- Closes a side opening in a toy robot's head and looks like an ear.
- Datum: middle of the opening on the plane of the support ribs; x to the rear, y up, z outward, in mm.
- Opening: corners at (−5.15, ±4.8), (−2.7, ±7.05), (0, ±7.25), (8.3, ±6.75), (10.15, ±4.45). The head is split at x = 0 and closes on the cap along x.
- Head wall: skin at z 3.6; inner face at z 1.45 or more above and below the opening, near x = 0.
- Support ribs: two, top faces at z 0, under the cap about y 5.6 to 6.6 above and below the middle, from x −2.6 rearward past the opening.
- The cap may stand up to 3.5 mm proud of the skin.
- Load: a 20 N squeeze anywhere on it.
- Fits both sides of the head; 400,000 a year.

The cap can't come out once the two shells meet, so it needs neither glue nor screw. Two brims, 5 mm long, reach 1.15 mm behind the head's wall above and below.

Inward, its open edge stands on the two ribs. That edge is a 1.2 mm wall, of which about 0.9 mm lies over a rib for some 10 mm. The whole 20 N on one side gives 20/9 = 2.2 MPa.

It is 6.4 mm deep and stands 2.8 mm proud, with its sides sloping in outside the skin. The roof is 1.4 mm thick. A panel line 0.6 mm wide and 0.4 mm deep leaves 1.0 mm under it.

The outline is the same above and below the middle, so one ABS moulding serves both sides. The brims lie on the open edge, where the mould parts, so they are not undercuts.

The part in CadQuery (millimetres):

```python
"""Ear cap. Built on its inner edge, z outward."""

import cadquery as cq

EAR_IN = 22.9
EAR_BASE = 26.6
EAR_OUT = 29.3
EAR = [(-5, 4.7), (-2.6, 6.9), (0, 7.1), (8.2, 6.6), (10, 4.4)]  # x, half height
EAR_PANEL = [(-2.5, 4), (7.3, 3.4)]


def both_sides(half):
    """The points of a polygon that is symmetric about the x axis."""
    return [*half, *((u, -v) for u, v in half[::-1] if v)]


def outline(z, less):
    wire = cq.Wire.makePolygon([cq.Vector(x, y, z) for x, y in both_sides(EAR)], close=True)
    return wire.offset2D(-less, "intersection")[0] if less else wire


base, top = EAR_BASE - EAR_IN, EAR_OUT - EAR_IN
shell = cq.Solid.makeLoft([outline(0, 0), outline(base, 0.06), outline(top, 1.6)], True)
hollow = cq.Solid.makeLoft(
    [outline(0, 1.2), outline(base - 0.3, 1.26), outline(top - 1.4, 2.2)], True
)

# brim behind the shells
brim = (
    cq.Workplane("XY")
    .pushPoints([(0, -7.5), (0, 7.5)])
    .box(5, 1.8, 1.35, centered=(True, True, False))
)

panel_points = both_sides(EAR_PANEL)
panel = (
    cq.Sketch()
    .polygon([*panel_points, panel_points[0]])
    .vertices()
    .fillet(1.5)
    .reset()
    .wires()
    .offset(-0.6, mode="s")
    .reset()
)
groove = cq.Workplane("XY", origin=(0, 0, top)).placeSketch(panel).extrude(-0.4)

result = cq.Workplane(obj=shell).cut(cq.Workplane(obj=hollow)).union(brim).cut(groove)
```
